Design the gear that feeds the last, slowest mesh of a robot vacuum's wheel drive, 200,000 a year, running greased on a fixed 2.5 mm steel pin between thrust faces 11.6 mm apart, the ends of two bosses 5.4 mm across. From the inboard face, a nylon pinion with 14 teeth (module 0.8, shift +0.2) lies from 8.0 to 13.1 mm at 17.6 mm centres, and a glass-filled nylon wheel with 28 teeth (module 0.9, shift −0.35) lies from 0 to 7.5 mm at 17.1 mm centres; the drive is slowed by 2.14 and then by 2.8. The 28-tooth wheel's hub, 7.6 mm across, goes on to 11.6 mm, and another large gear passes above 13.1 mm. When the wheel jams, this gear passes 0.47 N m.

The ratios fix 30 teeth at module 0.8 and 10 teeth at module 0.9, moulded in one piece so that no joint carries torque. Acetal suits the pin and both nylon mates.

The small pinion is the critical place. At a jam it sees 0.47 / 0.0045 = 104 N. It is therefore 8 mm long and meets the wheel over 7.1 mm. A profile shift of +0.35 thickens its roots to 1.54 mm. With the whole load on one tooth's tip, the root stress is 6 x 104 x 1.65 / (7.1 x 1.54²) = 61 MPa, close to acetal's yield of about 65 MPa. A stall test has to confirm it.

The 30-tooth wheel is 25.3 mm across, which clears the neighbouring hub by about 0.7 mm. It ends at 12.2 mm, 0.9 mm below the gear that passes over it. Its web is 1.8 mm thick. The bore is 2.6 mm, and the end play 0.4 mm.

The part in CadQuery (millimetres):

```python
"""Third gear. z points outboard, and the brief's inboard thrust face lies at z = 22.9."""

import math
import cadquery as cq

LEAD_IN = 0.3
ROOT_R = 0.5  # inside corners of the mouldings
WHEEL = (0.8, 30, -0.2)  # module, teeth, profile shift
PINION = (0.9, 10, 0.35)
PRESSURE_ANGLE = 20
BACKLASH = 0.12  # in each mesh
ROOT_FILLET = (0.42, 0.3)  # modules up the flank, and along the root
PINION_Z = (23.3, 31.3)
WHEEL_Z = (31.3, 35.1)
GEAR_WEB = 1.8
GEAR_RIM = 2.7  # modules under the root
GATES = (4.2, 1.4)  # ring radius and diameter of the three gates on the web of a compound gear: their stubs stay in the dish, where nothing passes
STUB_DRAFT = 3
THRUST_RING = (4.6, 0.2)  # diameter and height, on the pinion's end and on the web of a compound gear
GEAR_BORE = 2.6

GEAR_WEB_Z = ((sum(WHEEL_Z) - GEAR_WEB) / 2, (sum(WHEEL_Z) + GEAR_WEB) / 2)
GEAR_SPAN = (PINION_Z[0] - THRUST_RING[1], GEAR_WEB_Z[1] + THRUST_RING[1])


def polar(radius, degrees):
    return radius * math.cos(math.radians(degrees)), radius * math.sin(math.radians(degrees))


def turned(points):
    """A section (radius, z), revolved about the z axis."""
    return cq.Workplane("XZ").polyline(points).close().revolve(360, (0, 0, 0), (0, 1, 0))


def gear_radii(module, teeth, shift):
    """Root, pitch and tip radius."""
    r = module * teeth / 2
    return r - module * (1.25 - shift), r, r + module * (1 + shift)


def toothed(module, teeth, shift, z0, z1):
    """Involute teeth with rounded roots, the first on +x."""
    root, pitch, tip = gear_radii(module, teeth, shift)
    pressure = math.radians(PRESSURE_ANGLE)
    base = pitch * math.cos(pressure)

    def involute(angle):
        return math.tan(angle) - angle

    at_base = (math.pi / 2 + 2 * shift * math.tan(pressure)) / teeth - BACKLASH / (4 * pitch) + involute(pressure)

    def half(r):
        return math.degrees(at_base - involute(math.acos(min(base / r, 1))))

    low = root + ROOT_FILLET[0] * module
    foot = half(root) + math.degrees(ROOT_FILLET[1] * module / root)
    radii = [base + (tip - base) * k for k in (0, 0.15, 0.4, 0.7, 1)]
    step = 360 / teeth

    gear = cq.Workplane("XY", origin=(0, 0, z0)).moveTo(*polar(root, -foot))
    for k in range(teeth):
        middle = step * k
        rising = [polar(r, middle - half(r)) for r in radii]
        falling = [polar(r, middle + half(r)) for r in reversed(radii)]
        gear = (
            gear.bezier([polar(root, middle - half(root)), polar(low, middle - half(low))], includeCurrent=True)
            .lineTo(*rising[0])
            .spline(rising[1:], includeCurrent=True)
            .threePointArc(polar(tip, middle), falling[0])
            .spline(falling[1:], includeCurrent=True)
            .lineTo(*polar(low, middle + half(low)))
            .bezier([polar(root, middle + half(root)), polar(root, middle + foot)], includeCurrent=True)
            .threePointArc(polar(root, middle + step / 2), polar(root, middle + step - foot))
        )
    return gear.close().extrude(z1 - z0)


hub = gear_radii(*PINION)[2] + 0.2
rim = gear_radii(*WHEEL)[0] - GEAR_RIM * WHEEL[0]  # inside the rim of the wheel

# From the wheel's faces down to its web: a ring groove round the hub, and a dish
groove = (
    turned([(hub, WHEEL_Z[0]), (rim, WHEEL_Z[0]), (rim - 0.2, GEAR_WEB_Z[0]), (hub + 0.2, GEAR_WEB_Z[0])])
    .faces(">Z")
    .edges()
    .fillet(ROOT_R)
)
dish = (
    turned([(0, WHEEL_Z[1]), (rim, WHEEL_Z[1]), (rim - 0.2, GEAR_WEB_Z[1]), (0, GEAR_WEB_Z[1])])
    .faces("<Z")
    .edges()
    .fillet(ROOT_R)
)

gate_stubs = (
    cq.Workplane("XY", origin=(0, 0, GEAR_WEB_Z[1]))
    .polarArray(GATES[0], 0, 360, 3)
    .circle(GATES[1] / 2)
    .extrude(WHEEL_Z[1] - GEAR_WEB_Z[1], taper=STUB_DRAFT)
)

thrust_rings = (
    cq.Workplane("XY", origin=(0, 0, GEAR_SPAN[0]))
    .circle(THRUST_RING[0] / 2)
    .extrude(GEAR_SPAN[1] - GEAR_SPAN[0])
)

# A hole with a lead-in at both ends
r = GEAR_BORE / 2
bore = turned([
    (0, GEAR_SPAN[0]),
    (r + LEAD_IN, GEAR_SPAN[0]),
    (r, GEAR_SPAN[0] + LEAD_IN),
    (r, GEAR_SPAN[1] - LEAD_IN),
    (r + LEAD_IN, GEAR_SPAN[1]),
    (0, GEAR_SPAN[1]),
])

result = (
    toothed(*WHEEL, *WHEEL_Z)
    .cut(groove)
    .cut(dish)
    .union(gate_stubs)
    .union(toothed(*PINION, *PINION_Z))
    .union(thrust_rings)
    .cut(bore)
)
```
